- Keeps the bottom door of an underwater ore box shut. The door hinges at its front edge; a screw through the box's rear wall passes through this part.
- Datum: the rear edge of the door's underside, in the middle. The wall's inner face is 2 behind it.
- Screw: M12, level, its axis 12 below the datum. It reaches 20 in from the wall.
- Load: about 2.5 kN downward from ore on the door.
- The screw is drawn by spanner with the load on, and must find its way in again by hand.
- The door is stainless steel, 6 thick, and can be welded to.
- Sea water with grit. One a year.

It is a small upright lug with one hole: laser-cut 316, welded to the door, so it needs no coating where the screw rubs.

The 15 thickness comes from the screw. Of its 20 inside the wall, 2 are gap and 15 lie in the hole, so 3 still stand out beyond. The screw is carried close to the wall, where it bends least.

Ore pushes the door down, and the side of the hole nearest the door then rests on the screw. It bears with 2500 / (12 x 15) = 14 MPa, so grit and handling set the shape more than strength does. The foot is 50 wide for the weld, and the rounded end stands 28 high, which leaves almost 10 beyond the hole.

The hole is drilled to 12.5: half a millimetre of play lets the screw enter by hand when the door isn't quite home.

The model, in FreeCAD:

```python
"""Door staple, drawn upside down. The origin is the datum; y points down from the door's underside, and z away from the wall."""

import FreeCAD as App
import Part
from FreeCAD import Vector

LATCH_OUT = 12
STAPLE_T = 15
STAPLE_HOLE = 12.5

width = 50
corner_r = 10
height = LATCH_OUT + 6 + corner_r

part = Part.makeBox(width, height, STAPLE_T, Vector(-width / 2, 0, 0))
corners = [e for e in part.Edges if e.CenterOfMass.y > height - 0.1 and abs(e.CenterOfMass.x) > width / 2 - 0.1]
part = part.makeFillet(corner_r, corners)
part = part.cut(Part.makeCylinder(STAPLE_HOLE / 2, STAPLE_T + 2, Vector(0, LATCH_OUT, -1)))

result = part
Part.show(result)
```
